A plain bearing is wanted for the coarse focus shaft of a microscope, one on each side. It is held in the gearbox's cheek and reaches out through the stand's wall to the knob.

Distances x in mm, outwards from the middle:
- Shaft: steel, 7.97 mm diameter, turned slowly by hand, greased.
- Cheek: x = 23 to 29, with a 12 mm hole. An M3 set screw from below locks the bearing at x = 26. It is pushed in from outside and must stop at a definite depth.
- Stand's wall: x = 31.2 to 34.2, with a 17 mm hole that the bearing must not touch.
- Endways the shaft is held by the bearing: its pinion ends at x = 22.4, the knob's hub begins at x = 40.5, and a 0.5 mm washer lies at each end. About 0.1 mm of play is wanted.
- Load: 47 N from the gear mesh, at x = 19.5. The knob's rim, 28 mm from the axis, should not wobble visibly.
- 4,000 a year.

Between pinion and knob there are 18.1 mm. Two washers and 0.1 mm of play leave 17 mm for the bush, so its length sets the shaft's end play.

The same length steadies the knob. The bore is reamed to 8 mm and leaves the shaft 0.03 mm of play. Over 17 mm that tilts it by 0.03 / 17, or 0.05 mm at the knob's rim. A bush only as long as the cheek's 6 mm would allow 0.14 mm.

I turn it from brass C360, which runs well on steel. The mesh load acts 12 mm inwards of the bush's middle, so the inner edge sees 47 / (8 x 17) x (1 + 6 x 12 / 17) = 1.8 MPa, little for a greased bearing at hand speed.

The inner 6 mm are 11.98 mm in diameter and slide into the cheek, helped by a tapered lead-in. Outside the cheek the bush grows to 16 mm. That shoulder stops it at the right depth, and 0.5 mm stays free all round in the stand's hole, so the casting cannot push the shaft out of line.

The part in FreeCAD (millimetres):

```python
"""Focus bush. Z runs along the shaft and is the distance x from the microscope's middle."""

import FreeCAD as App
import Part
from FreeCAD import Vector

CHEEK_X = 23
CHEEK_T = 6
BUSH_END = 40
BUSH_D = 12


def turned(*profile):
    """Revolves a closed outline of (diameter, height) about Z."""
    points = [Vector(d / 2, 0, z) for d, z in profile]
    half = Part.Face(Part.makePolygon(points + points[:1]))
    return half.revolve(Vector(0, 0, 0), Vector(0, 0, 1), 360)


result = turned(
    (8, CHEEK_X),
    (11.6, CHEEK_X),
    (BUSH_D - 0.02, CHEEK_X + 0.6),
    (BUSH_D - 0.02, CHEEK_X + CHEEK_T),
    (16, CHEEK_X + CHEEK_T),
    (16, BUSH_END),
    (8, BUSH_END),
)
Part.show(result)
```
